One shaft carries two camera housings, one each side of a robot's head, and tilts them together. Datum: mid-length, left positive.

- Bearings 30 × 47 × 9, from 65 to 74 mm either side; the left one is sprung inward with 300 N.
- Worm wheel, bore 30.01, from −48 to −34, key 8 × 14; then an encoder ring, bore 30.1, to −28. Both go on from the right, with spacers between wheel and bearing. The wheel must not creep.
- Housing hubs, bore 30, from 77 out to a stop at 119, each with an 8 × 18 key on top at 96 and two level M4 screws at 114.5.
- Leads to both housings run inside, entering between the bearings. Their plugs measure 12 × 4.2.
- Load: 6.2 kg a side at 160 mm, 3 g jolts; 13 N m peak torque.
- 200 a year.

The leads set the bore and the bearings the outside: 18 mm inside 30, and 238 mm long. Two 14 mm ports on top, at 28 and 48, pass a plug 12.7 mm across its corners. They lie where the shaft is 35 mm thick. The leads flex over their rims at every tilt, and sharp ones would chafe through the sheaths, so both ports are rounded by 0.5 mm, outside and in the bore.

That thick part, from −28 to 65, is also the shoulder for the left bearing and for the stack on the right. The wheel's seat is 30.05, a press fit of 0.04, while the shaft outside it is 30.00, so the wheel slides freely until its last stretch.

A 3 g jolt gives 182 N a side, 90 mm outside the bearing: 16.5 N m, or about 9 MPa at the wheel's keyseat before its corners raise it. Strength is no issue, so I pick 303 stainless. It turns easily and needs no coating on the bearing fits. The keyseats are all 4 mm deep, and the M4 holes are cross-tapped in a jig.

CAD program (CadQuery, mm):

```python
"""Tilt shaft. z runs to the robot's left; the keys lie on top, toward +x. The worm wheel is pressed on its seat."""

import cadquery as cq

HEAD_X = 85
CHEEK_T = 12
BOSS_H = 8
CHEEK_X = HEAD_X - CHEEK_T
SHAFT_D = 30
SHOULDER_D = 35
SHAFT_END = 119
TILT_KEY_X = 96
WHEEL_SEAT = SHAFT_D + 0.05  # t6
SHAFT_PORTS, SHAFT_PORT_D = (28, 48), 14  # one for each housing's leads
PORT_ROUND = 0.5  # on the ports' rims, outside and in the bore: the leads flex over them
GEAR_W = 14
WORM_Z = 32
GEAR_Z, RING_T = WORM_Z - GEAR_W / 2, 6
RING_Z = GEAR_Z + GEAR_W
HUB_SCREW_X = 114.5


def keyseat(x, z, width, length, depth):
    """DIN 6885 A seat, along z, cut down from x."""
    plane = cq.Plane(origin=(x, 0, z), xDir=(0, 0, 1), normal=(1, 0, 0))
    return cq.Workplane(plane).slot2D(length, width).extrude(-depth)


r, s, z0, z1 = SHAFT_D / 2, SHOULDER_D / 2, RING_Z + RING_T - CHEEK_X, CHEEK_X - BOSS_H
seat, start = WHEEL_SEAT / 2, GEAR_Z - CHEEK_X
shaft = (
    cq.Workplane(cq.Plane(origin=(0, 0, 0), xDir=(-1, 0, 0), normal=(0, 1, 0)))  # the seams of its faces lie below, clear of the ports
    .polyline([(9, -SHAFT_END), (r - 1, -SHAFT_END), (r, 1 - SHAFT_END), (r, start - 1), (seat, start), (seat, z0), (s, z0), (s, z1), (r, z1),
               (r, SHAFT_END - 1), (r - 1, SHAFT_END), (9, SHAFT_END)])
    .close()
    .revolve(360, (0, 0), (0, 1))
)

shaft = shaft.cut(keyseat(r + 1, WORM_Z - CHEEK_X, 8, GEAR_W, 5))
for k in (-1, 1):
    shaft = shaft.cut(keyseat(r, k * TILT_KEY_X, 8, 18, 4))

hub_screws = (
    cq.Workplane("XZ")
    .pushPoints([(0, -HUB_SCREW_X), (0, HUB_SCREW_X)])
    .circle(4 / 2)
    .extrude(r, both=True)
)
ports = (
    cq.Workplane("YZ")
    .pushPoints([(0, z) for z in SHAFT_PORTS])
    .circle(SHAFT_PORT_D / 2)
    .extrude(s)
)
shaft = shaft.cut(hub_screws).cut(ports)

result = (
    shaft.edges()
    .filter(lambda e: e.geomType() != "LINE" and any(abs(e.Center().z - z) < SHAFT_PORT_D / 2 for z in SHAFT_PORTS))
    .fillet(PORT_ROUND)
)
```
